A crawler's two-speed gearbox has a pair of gears that slide along this shaft and turn it. It drives a bevel pinion at its rear end. Distances run rearward from the front bearing's front face.

- Front bearing: 8 x 19 x 6, 0 to 6, followed by a 0.3 mm shim.
- Sliding gears: hexagonal hole 11.16 across flats, 17 long in all, travelling between 6.5 and 39.5.
- Rear bearing: 10 x 22 x 6, 40 to 46.
- Bevel pinion: bore 10, 48.5 to 59.5, with a 3 mm cross hole at 52.5.
- End play 0.2.
- Torque up to 6 N m; tooth force on the pinion 800 N, at 61.6.
- Up to 167 rpm, in grease.
- 300 shafts a year.

The gears need a shaft that drives them along their whole travel. Bright hexagon bar, 11 mm across flats, brings that form with it, so only the ends are turned. The flats stay as drawn over 33.5 mm.

The pinion overhangs the rear bearing by 18.6 mm. That bends the 10 mm journal by 800 x 18.6 = 14.9 N m, or about 150 MPa. The cross hole leaves about half the section modulus under half the moment, so it sees much the same. 42CrMo4, hardened and tempered, carries this with room to spare, and its flats resist the sliding gears.

Both journals are ground in one holding, to 8.008 and 10.008 mm, and sit tight in their bearings. Behind the rear bearing the shaft drops to 9.99 mm, so that bearing and pinion slide on freely. The hexagon's ends are the shoulders: one lies on the shim, and the other leaves the 0.2 mm of play.

CAD program (build123d, mm):

```python
"""Layshaft. z runs to the rear; the front bearing's front face lies at z = 286.5."""

from dataclasses import dataclass
from math import cos, radians, sin, sqrt, tan
from build123d import *

UP = (0, 0, 1)
PITCH = {2: 0.4, 2.5: 0.45, 3: 0.5, 4: 0.7, 5: 0.8, 6: 1, 8: 1.25}
CLEARANCE = {2: 2.4, 2.5: 2.9, 3: 3.4, 4: 4.5, 5: 5.5, 6: 6.6, 8: 9}
PIN_PRESS = 0.02
DOWEL_PLAY = 0.03
END_FLOAT = 0.2
SUNK_HEAD = 2.24  # ISO 10642 head over the thread's diameter


@dataclass(frozen=True)
class Holes:
    """Like holes. at: their mouths, or the seats of their screws; way: out of the work."""
    at: list
    way: tuple
    d: float
    depth: float
    kind: str = "drill"  # drill, flat (bottom), ream or tap
    through: bool = False
    sink: float = 0  # diameter of a countersink
    recess: tuple = ()  # diameter and height of a counterbore above the seat
    fine: float = 0  # pitch, if not coarse
    above: float = 0  # how far a curved face rises over the mouth

    @property
    def pitch(self):
        return self.fine or PITCH[self.d]

    @property
    def core(self):
        """Diameter and full depth of the first drill."""
        if self.kind == "tap":
            return round((self.d - self.pitch) * 20) / 20, self.depth + (0 if self.through else 1.5 * self.pitch + 0.1)
        if self.kind == "ream":
            return round((self.d - 0.2) * 20) / 20, self.depth + (0 if self.through else 0.6)
        return self.d, self.depth

    def lifted(self, by):
        return [tuple(c + w * by for c, w in zip(p, self.way)) for p in self.at]

    def passage(self, thick, sunk=False, **more):
        """The clearance holes in a piece of that thickness which is screwed down here."""
        return Holes(self.lifted(thick), self.way, CLEARANCE[self.d], thick, through=True, sink=SUNK_HEAD * self.d * sunk, **more)

    def slip(self, thick):
        """The holes in a piece of that thickness which slips over dowels that are pressed in here."""
        return Holes(self.at, tuple(-w for w in self.way), self.d + PIN_PRESS + DOWEL_PLAY, thick, "ream", True)


def ring(radius, angles, z):
    return [(radius * cos(radians(a)), radius * sin(radians(a)), z) for a in angles]


BOX_BEARING = (8, 19, 6)
PINION_BEARING = (10, 22, 6)
SHIM_T = 0.3
BOX_WIDTH = 7
BOX_HEX = 11
PLATE_T = 8
BOX_FRONT = 292.5
BOX_GAP = 0.5
SHIFT_TRAVEL = 16
FORK_GROOVE = 3
LOW_X = BOX_FRONT + BOX_GAP
CLUSTER_END = LOW_X + 2 * BOX_WIDTH + FORK_GROOVE
HIGH_X = CLUSTER_END + SHIFT_TRAVEL - BOX_WIDTH
BOX_REAR = HIGH_X + BOX_WIDTH + BOX_GAP
PLATE_BACK = BOX_REAR + PLATE_T
BEVEL_PIN_X = 339
LAYSHAFT_END = 346
JOURNAL = BOX_BEARING[0] / 2
BOX_HEX_TIP = BOX_HEX / 2 + 0.9
SEATED = JOURNAL + 0.004
LAY_SEATED, LAY_FREE = PINION_BEARING[0] / 2 + 0.004, PINION_BEARING[0] / 2 - 0.005
LAYSHAFT_FRONT = BOX_FRONT - BOX_BEARING[2]
HEX_SPAN = (BOX_FRONT + SHIM_T, BOX_REAR - END_FLOAT)
LAYSHAFT = [(0, LAYSHAFT_FRONT), (JOURNAL - 0.5, LAYSHAFT_FRONT), (SEATED, LAYSHAFT_FRONT + 0.5), (SEATED, HEX_SPAN[0]), (BOX_HEX_TIP, HEX_SPAN[0]), (BOX_HEX_TIP, HEX_SPAN[1]),
            (LAY_SEATED, HEX_SPAN[1]), (LAY_SEATED, PLATE_BACK - 1.5), (LAY_FREE, PLATE_BACK - 0.5), (LAY_FREE, LAYSHAFT_END - 0.5), (LAY_FREE - 0.5, LAYSHAFT_END), (0, LAYSHAFT_END)]
BEVEL_PIN_HOLE = Holes([(0, PINION_BEARING[0] / 2, BEVEL_PIN_X)], (0, 1, 0), 3, PINION_BEARING[0], through=True)


def outline(corners, plane=Plane.XY):
    """A face through corners (u, v), or (u, v, radius) where the corner is rounded."""
    if sum(a[0] * b[1] - b[0] * a[1] for a, b in zip(corners, [*corners[1:], corners[0]])) < 0:
        corners = corners[::-1]
    turns = []
    for before, here, after in zip([corners[-1], *corners], corners, [*corners[1:], corners[0]]):
        corner = Vector(*here[:2])
        if len(here) == 2:
            turns.append([corner])
            continue
        a, b = ((Vector(*p[:2]) - corner).normalized() for p in (before, after))
        half = radians(a.get_angle(b)) / 2
        turns.append([corner + a * (here[2] / tan(half)), corner + (a + b).normalized() * (here[2] / sin(half) - here[2]), corner + b * (here[2] / tan(half))])
    edges = []
    for turn, following in zip(turns, [*turns[1:], turns[0]]):
        if len(turn) == 3:
            edges.append(Edge.make_three_point_arc(*turn))
        if (following[0] - turn[-1]).length > 1e-6:
            edges.append(Edge.make_line(turn[-1], following[0]))
    return plane * Face(Wire(edges))


def half_section(profile):
    """A turned piece's profile (radius, z), for a revolve about Z."""
    return outline(profile, Plane.XZ)


def seats(holes):
    return [Location(Plane(p, z_dir=holes.way)) for p in holes.at]


def drill(*patterns):
    """Takes holes out of the part that is being built."""
    tools = []
    for h in patterns:
        r, (core, deep) = h.d / 2, h.core
        if h.recess:
            profile = [(0, h.recess[1]), (h.recess[0] / 2, h.recess[1]), (h.recess[0] / 2, 0)]
            profile += [(max(h.sink / 2, r), 0)]
        else:
            profile = [(0, h.above), (h.sink / 2 + h.above if h.sink else r, h.above)]
        profile += [(r, r - h.sink / 2)] * bool(h.sink) + [(r, -h.depth)]
        if deep > h.depth:
            profile += [(core / 2, -h.depth), (core / 2, -deep)]
        pointed = not h.through and h.kind in ("drill", "tap")
        tool = Solid.revolve(half_section([*profile, (0, -deep - pointed * core / 2 * tan(radians(20)))]), 360, Axis.Z)
        tools += [place * tool for place in seats(h)]
    add(tools, mode=Mode.SUBTRACT)


def hexagon(across, z):
    return outline([p[:2] for p in ring(across / sqrt(3), range(0, 360, 60), 0)], Plane.XY.offset(z))


def disc(d, z=0, at=(0, 0)):
    return Face(Wire.make_circle(d / 2, Plane((*at, z))))


with BuildPart() as shaft:
    revolve(half_section(LAYSHAFT), Axis.Z)
    extrude(disc(20, BOX_FRONT) - hexagon(BOX_HEX, BOX_FRONT), BOX_REAR - BOX_FRONT, dir=UP, mode=Mode.SUBTRACT)
    drill(BEVEL_PIN_HOLE)

result = shaft.part
```
